A crossed roller bearing carries a welding robot's forearm in the round nose of its elbow. Its outer ring must be clamped.

Datum: the nose's front face, 120 mm across.

- Bearing: sealed, 100 mm outside, 13 mm wide, standing 3 mm proud of the face. The outer ring reaches in to about 85 mm diameter.
- Twelve M4 threads, 14 mm deep, on a 109 mm circle, the first at 15°.
- A hub turns in front: a boss of 91 mm diameter passes through the clamp, and its 120 mm flange begins 9 mm ahead of the face.
- Bending moment on the bearing: 385 N m at worst.
- A mark on the rim must show the joint's zero position: at the top, where the flange's own notch then stands.
- Visible from outside, among spatter and dust. 400 a year.

There are only 9 mm between nose and turning flange, and the clamp must press on the bearing and not on the nose. A flat steel ring with a step does both.

I turn it from hollow C45 bar. It is 120 mm across like the nose. A lip 5 mm thick reaches in to 92 mm, so it covers 4 mm of the outer ring and clears the turning boss by 0.5 mm. Behind the lip, a 100.03 mm bore centres the cap on the ring.

The back stops 0.2 mm short of the nose, so all the screws' force goes into the bearing. The front ends 8 mm from the nose, 1 mm clear of the flange.

If the cap took the whole moment, the most loaded screw would see 4 × 385 / (12 × 0.109) = 1.2 kN, which an M4 bears. The heads are sunk in 4.2 mm counterbores to clear the flange. A small notch in the rim marks zero. The screws would let the cap go on in twelve ways, so it is fitted with the notch at the top.

The part in CadQuery (millimetres):

```python
"""Bearing cap of J4, the forearm's joint.

z = 0 lies 13 mm behind the nose's front face; +z points to the turning flange, and +y up.
"""

import cadquery as cq

LEAD = 0.5
FIT = 0.03
CLEAR = {3: 3.4, 4: 4.5, 5: 5.5, 6: 6.6, 8: 9, 10: 11, 16: 18}
NOSE_D, NOSE_FRONT, J4_FACE = 120, -117, -104
J4_BEARING, J4_BEARING_AT, J4_SHOULDERS, J4_CAP_T, J4_CAP_PCD, CLAMP_GAP = (70, 100, 13), 3, (78, 92), 5, 109, 0.2
J4_BEARING_FRONT, J4_CAP_BACK = J4_BEARING_AT + J4_BEARING[2], J4_FACE - NOSE_FRONT + CLAMP_GAP
J4_CAP_FRONT = J4_BEARING_FRONT + J4_CAP_T
NOTCH_D = 6


def turned(profile):
    """Revolves the points (diameter, height) about the z axis."""
    return cq.Workplane("XZ").polyline([(d / 2, z) for d, z in profile]).close().revolve(360, (0, 0), (0, 1))


outside = [(NOSE_D - 1, J4_CAP_BACK), (NOSE_D, J4_CAP_BACK + LEAD), (NOSE_D, J4_CAP_FRONT)]
inside = [
    (J4_BEARING[1] + 1, J4_CAP_BACK),
    (J4_BEARING[1] + FIT, J4_CAP_BACK + LEAD),
    (J4_BEARING[1] + FIT, J4_BEARING_FRONT),
    (J4_SHOULDERS[1], J4_BEARING_FRONT),
    (J4_SHOULDERS[1], J4_CAP_FRONT),
]

result = (
    turned(outside + inside[::-1])
    .faces(">Z")
    .workplane(origin=(0, 0, 0))
    # cap screws
    .polarArray(J4_CAP_PCD / 2, 15, 360, 12)
    .cboreHole(CLEAR[4], 7.5, 4.2)
    # zero notch
    .faces(">Z")
    .workplane(origin=(0, 0, 0))
    .moveTo(0, NOSE_D / 2 + NOTCH_D / 5)
    .circle(NOTCH_D / 2)
    .cutBlind(-0.7 * NOTCH_D)
)
```
